Two of these bars, one on each side, join the shoulder servo to the elbow servo in a robot's arm; sixteen a year. Measure down from the shoulder's roll axis and out from the arm's middle plane. The shoulder servo's side face is 20.1 mm out, with a bus socket 30 mm down that needs room for its plug. Its flanges face fore and aft, 34 mm apart, with M2.5 threads 18 and 40 mm down, 17.3 mm out; a raised cover fills the inner 14 mm. The elbow servo's flange is 17 mm out, with M2.5 threads 148.7 mm down, 11 mm fore and aft; its raised cover begins 152 mm down. A servo lead is tied to the bar 93 mm down. The elbow can load the pair with 5.5 N m, fore and aft.

The servos are held on different faces: the upper on its fore and aft flanges, the lower on its side. One milled 7075-T6 piece, 10 mm deep, does both.

Two ears straddle the shoulder servo with 0.08 mm of play a side and end 0.5 mm short of its cover. At the lower end a foot 7.5 mm thick reaches in to the elbow servo's flange, and stops 0.5 mm above that cover. Button screws hold the ears, cap screws the foot.

Between them the bar is 32 mm wide: 4 mm rails at the edges, a 2 mm web and a 5 mm slot down the middle. Each bar takes 2.75 N m in its own plane, which stays under 8 MPa along the slot, even at the tie's holes. So the web can be that thin. An opening behind the bus socket makes room for the plug.

CAD program (CadQuery, mm):

```python
"""Upper arm bar. A channel with two ears for the roll servo and a foot for the elbow servo. z = 0 is its outer face, y = 0 the roll axis."""

import cadquery as cq

SHOULDER_Y = -16
ARM_Z = 700
ELBOW_Y, ELBOW_Z = -45, 534
LEG_COVER_HALF = 14
ARM_FLANGE, ARM_HOLE_X, ARM_ROWS = 17, 17.3, (-4, 18, 40)
COVER_PLAY = 0.5
EAR_LEAD_IN = 0.5
PANEL = 2
CLEAR = {2: 2.2, 2.5: 2.7, 3: 3.4}
PITCH = {2: 0.4, 2.5: 0.45, 3: 0.5}
SCREW = 2.5
TIE_T = 1
TIE_HOLE = 3.4
TIE_RAIL = 6.6
LIP = LEG_COVER_HALF + COVER_PLAY
ARM_OUT, ARM_HALF, ARM_RAIL, ARM_TOP, ARM_FOOT = 24.5, 16, 4, -13, 10
ARM_EAR, EAR_END, EAR_PLAY = 20, -44, 0.08
ARM_END = ELBOW_Z + LIP - ARM_Z
ARM_SLOT, ARM_EDGE_HOLES, ARM_TIE = 2.5, (-65, -84, -103, -122), -93
ARM_FOOT_SCREWS = [(ELBOW_Y + row - SHOULDER_Y, ELBOW_Z + ARM_HOLE_X - ARM_Z) for row in ARM_ROWS[1:]]

height, foot, inner = ARM_OUT - LIP, ARM_OUT - ARM_FLANGE, ARM_FLANGE + EAR_PLAY
socket_row = (ARM_ROWS[1] + ARM_ROWS[2]) / 2 + 1


def panel(half, y0, y1, floor=0, r=0):
    """A block across the bar's centre line, from floor upwards, with rounded upright edges."""
    block = cq.Workplane("XY", origin=(0, (y0 + y1) / 2, floor)).box(
        2 * half, y1 - y0, height, centered=(True, True, False)
    )
    return block.edges("|Z").fillet(r) if r else block


def drill(spots, d):
    return cq.Workplane("XY").pushPoints(spots).circle(d / 2).extrude(height)


def blind_taps(side, d, thread, deep):
    """Blind tapped holes in one long edge of the bar."""
    mouths = cq.Workplane("YZ", origin=(side * ARM_HALF, 0, ARM_RAIL / 2)).pushPoints([(y, 0) for y in ARM_EDGE_HOLES])
    threads = mouths.circle(d / 2).extrude(thread, both=True)
    cores = mouths.circle((d - PITCH[d]) / 2).extrude(deep, both=True)
    return threads.union(cores)


outline = [(ARM_HALF, ARM_END), (ARM_HALF, EAR_END - 8), (ARM_EAR, EAR_END), (ARM_EAR, ARM_TOP)]
outline += [(-x, y) for x, y in reversed(outline)]

part = cq.Workplane("XY").polyline(outline).close().extrude(height)
part = part.edges("|Z").edges("<X or >X or <Y").fillet(1)
part = part.edges(
    cq.selectors.BoxSelector((-ARM_HALF - 1, EAR_END - 9, -1), (ARM_HALF + 1, EAR_END - 7, height + 1))
).fillet(6)

part = (
    part.cut(panel(ARM_EAR, ARM_END, ARM_END + ARM_FOOT, foot))
    .cut(panel(ARM_EAR, ARM_END + ARM_FOOT, EAR_END, ARM_RAIL))
    .cut(panel(inner, EAR_END - 1, 0, ARM_RAIL))
    .cut(panel(ARM_HALF - ARM_RAIL, ARM_END + ARM_FOOT + 3, ARM_TOP - 3, PANEL, 4))
)

# The inner top edges of two ears that straddle a servo.
part = part.edges(
    cq.selectors.BoxSelector((-inner - 0.1, EAR_END, height - 0.1), (inner + 0.1, 0, height + 0.1))
).chamfer(EAR_LEAD_IN)

part = part.cut(panel(ARM_SLOT, ARM_END + ARM_FOOT + 8, EAR_END - 9, r=2))
part = part.cut(drill([(side * (ARM_SLOT + TIE_RAIL + TIE_T / 2), ARM_TIE) for side in (-1, 1)], TIE_HOLE))
for side in (-1, 1):
    part = part.cut(blind_taps(side, 2, 2.4, 3.1))
part = part.cut(panel(10.5, -socket_row - 6.5, -socket_row + 6.5, r=3))  # room for the servo's plug
part = part.cut(drill([(x, y) for x in (-7, 0, 7) for y in (-20, -41)], 5))
part = part.cut(drill(ARM_FOOT_SCREWS, CLEAR[SCREW]))
part = part.cut(
    cq.Workplane("YZ")
    .pushPoints([(-row, ARM_OUT - ARM_HOLE_X) for row in ARM_ROWS[1:]])
    .circle(CLEAR[SCREW] / 2)
    .extrude(ARM_EAR + 1, both=True)
)

result = part
```
